This shell closes the back of a hanging crane control and gives the fingers their grip; 20,000 a year work outdoors in rain and oil, with 250 V terminals inside and no earth core in the cable. From the foot end, the front half's rim is 277 mm long, 65 mm wide between 75 and 204 mm, and 48 and 35 mm wide at its ends; its groove, 2.3 mm deep and 1.6 mm wide, with its middle 1.75 mm in from the sides and 3.25 mm from the ends, holds a 2 mm high gasket that needs 25% squeeze, and 8 mm in front of the seam six bosses with O-rings and pilots at least 13 mm deep for ST3.5 x 38 screws lie at 21, 127 and 234 mm, respectively 17.5, 23 and 15 mm either side of the middle. Behind the seam the deepest switch reaches 23.8 mm, 166 to 184 mm from the foot, the shell may reach 37.5 mm, and striking the stop can press its back against the hand with 250 N.

With live terminals and no earth core, the shell has to insulate, so it is moulded in flame-retardant ABS.

The back lies 31.5 mm behind the seam. Five scallops at 23.75 mm pitch take the fingers. They are 4 mm deep in a 3 mm wall, which leaves 31.5 - 4 - 3 - 23.8 = 0.7 mm over the deepest switch. A 5 mm scallop would touch it.

A tongue 0.8 mm high enters the gasket's groove and leaves 2.3 - 0.8 = 1.5 mm for the 2 mm gasket, the 25% asked for.

Six towers pass the seam by 8 mm to press on the bosses' O-rings. The screws' seats lie 12 mm in from the plane of the back, so the heads stay below the surface. From there a 38 mm screw reaches 38 - 19.5 - 8 = 10.5 mm into its boss and stops 2.5 mm short of the shallowest pilot's end. Webs 1.5 mm thick tie the towers to the side walls. The sides have 1.5° of draft.

The model, in CadQuery:

```python
"""Rear shell. x runs from the foot end, and z forward from the plane of the back, so the seam is at z = 31.5."""

from math import copysign, radians, sqrt, tan
import cadquery as cq

DRAFT = 0.6
CASE_DRAFT = 1.5
LENGTH, HALF, FOOT_HALF, NECK_HALF = 277, 32.5, 24, 17.5
WAIST_X, SHOULDER_X = 75, 204
SEAM = 31.5
EDGE_R = 3
WALL, SIDE = 3, 3.5  # the side walls carry the tongue, and match the front half's, which hold the gasket's groove
FIRST_X = 47
GRIPS, GRIP_X, GRIP_PITCH, GRIP_DEPTH, GRIP_R = 5, 74, 23.75, 4, 14
GASKET_W = 1
TONGUE_H = 0.8
END_RIM = 1.5
CASE_SCREWS = [(x, s * y) for x, y in ((21, 17.5), (127, 23), (234, 15)) for s in (1, -1)]
CASE_SEAT, TOWER, TOWER_D = 12, 39.5, 8.7


def drafted(d, z0, z1, angle=DRAFT):
    """Circles on the case screws at height z0, extruded to z1 and narrowing on the way by the draft angle.

    Each cone's seam faces the side wall, where the boss's web is.
    """
    end_r = d / 2 - abs(z1 - z0) * tan(radians(angle))
    (low, low_r), (high, high_r) = sorted([(z0, d / 2), (z1, end_r)])
    cone = cq.Solid.makeCone(low_r, high_r, high - low, cq.Vector(0, 0, low), cq.Vector(0, 0, 1))
    return cq.Workplane("XY").newObject(
        [cone.moved(cq.Location((x, y, 0), (0, 0, copysign(90, y)))) for x, y in CASE_SCREWS]
    )


def rounded(face, r, chosen):
    return face.fillet2D(r, [v for v in face.Vertices() if chosen(v)])


def between_ends(inset):
    return cq.Workplane("XY", origin=(LENGTH / 2, 0, SEAM)).rect(LENGTH - 2 * (inset + END_RIM), 3 * HALF)


def plan(inset=0):
    """The case's outline at the seam."""
    drop = HALF - FOOT_HALF
    bow_r = (WAIST_X**2 + drop**2) / (2 * drop)
    bow_x = WAIST_X / 2
    bow_y = HALF - bow_r + sqrt(bow_r**2 - bow_x**2)
    outline = (
        cq.Workplane("XY", origin=(0, 0, SEAM))
        .moveTo(LENGTH, -NECK_HALF)
        .lineTo(LENGTH, NECK_HALF)
        .lineTo(SHOULDER_X, HALF)
        .lineTo(WAIST_X, HALF)
        .threePointArc((bow_x, bow_y), (0, FOOT_HALF))
        .lineTo(0, -FOOT_HALF)
        .threePointArc((bow_x, -bow_y), (WAIST_X, -HALF))
        .lineTo(SHOULDER_X, -HALF)
        .close()
    )
    face = cq.Face.makeFromWires(outline.val())
    wire = rounded(face, 30, lambda v: abs(v.X - SHOULDER_X) < 0.1).outerWire()
    if inset:
        wire = wire.offset2D(-inset)[0]
    return cq.Workplane("XY", origin=(0, 0, SEAM)).add(wire).toPending()


def seal_edge(inset, corner):
    """The room within an edge of the seal, which stands back at the ends."""
    return (
        plan(inset)
        .extrude(TONGUE_H)
        .intersect(between_ends(inset).extrude(TONGUE_H))
        .edges("|Z and (<X or >X)")
        .fillet(corner)
    )


def seal_band(width):
    """A band along the middle of the rim."""
    return seal_edge((SIDE - width) / 2, 2 + width / 2).cut(seal_edge((SIDE + width) / 2, 2 - width / 2))


def side_profile(wall, ends):
    """The case seen from the side, with the grips in its underside."""
    band = SEAM - 2.5
    grip_half = sqrt(GRIP_R**2 - (GRIP_R - GRIP_DEPTH) ** 2)
    outline = (
        cq.Workplane("XZ")
        .moveTo(ends - 0.2, SEAM + 4)
        .lineTo(ends + 0.2, band)
        .lineTo(23.5, 0)
    )
    for i in range(GRIPS):
        x = GRIP_X + GRIP_PITCH * i
        outline = outline.lineTo(x - grip_half, 0).threePointArc((x, GRIP_DEPTH), (x + grip_half, 0))
    outline = (
        outline.lineTo(SHOULDER_X, 0)
        .lineTo(LENGTH - 4, 17)
        .lineTo(LENGTH - ends - 0.2, band)
        .lineTo(LENGTH - ends + 0.2, SEAM + 4)
        .close()
    )
    face = cq.Face.makeFromWires(outline.val())
    face = rounded(face, 5.5, lambda v: v.Z < SEAM and not FIRST_X < v.X < SHOULDER_X + 1)
    face = rounded(face, 5, lambda v: FIRST_X < v.X < SHOULDER_X - 1)
    face = rounded(face, 60, lambda v: abs(v.X - SHOULDER_X) < 0.1)
    wire = face.outerWire()
    if wall:
        wire = wire.offset2D(-wall)[0]
    return cq.Workplane("XZ").add(wire).toPending()


def rear_body(wall=0, side=0):
    """The rear shell's outside; with walls, the room in it."""
    return (
        plan(side)
        .extrude(-SEAM - 1, taper=CASE_DRAFT)
        .intersect(side_profile(wall, side - wall).extrude(HALF + 1, both=True))
        .edges()
        .filter(lambda e: e.Center().z < SEAM - 0.1 and abs(e.Center().y) > 1)
        .fillet(1 if wall else EDGE_R)
    )


def boss_webs():
    """The ribs that tie the case screws' bosses to the side walls."""
    return (
        cq.Workplane("XY", origin=(0, 0, SEAM))
        .pushPoints([(x, y + copysign(6, y)) for x, y in CASE_SCREWS])
        .rect(1.5, 8)
        .extrude(-SEAM, taper=-DRAFT)
    )


# The hollow, which leaves the screw towers and their webs standing
room = (
    rear_body(WALL, SIDE)
    .intersect(between_ends(SIDE).extrude(-SEAM, taper=CASE_DRAFT))
    .cut(drafted(TOWER_D, SEAM, 0, -DRAFT))
    .cut(boss_webs())
    .cut(drafted(11.5, CASE_SEAT + 2.5, 0, -DRAFT))
)

result = (
    rear_body()
    .cut(room)
    .union(drafted(TOWER_D, SEAM, TOWER), clean=False)
    .union(seal_band(GASKET_W), clean=False)
)
for d, end in ((7.2, -1), (3.7, TOWER)):
    result = result.cut(drafted(d, CASE_SEAT, end, -DRAFT), clean=False)
```
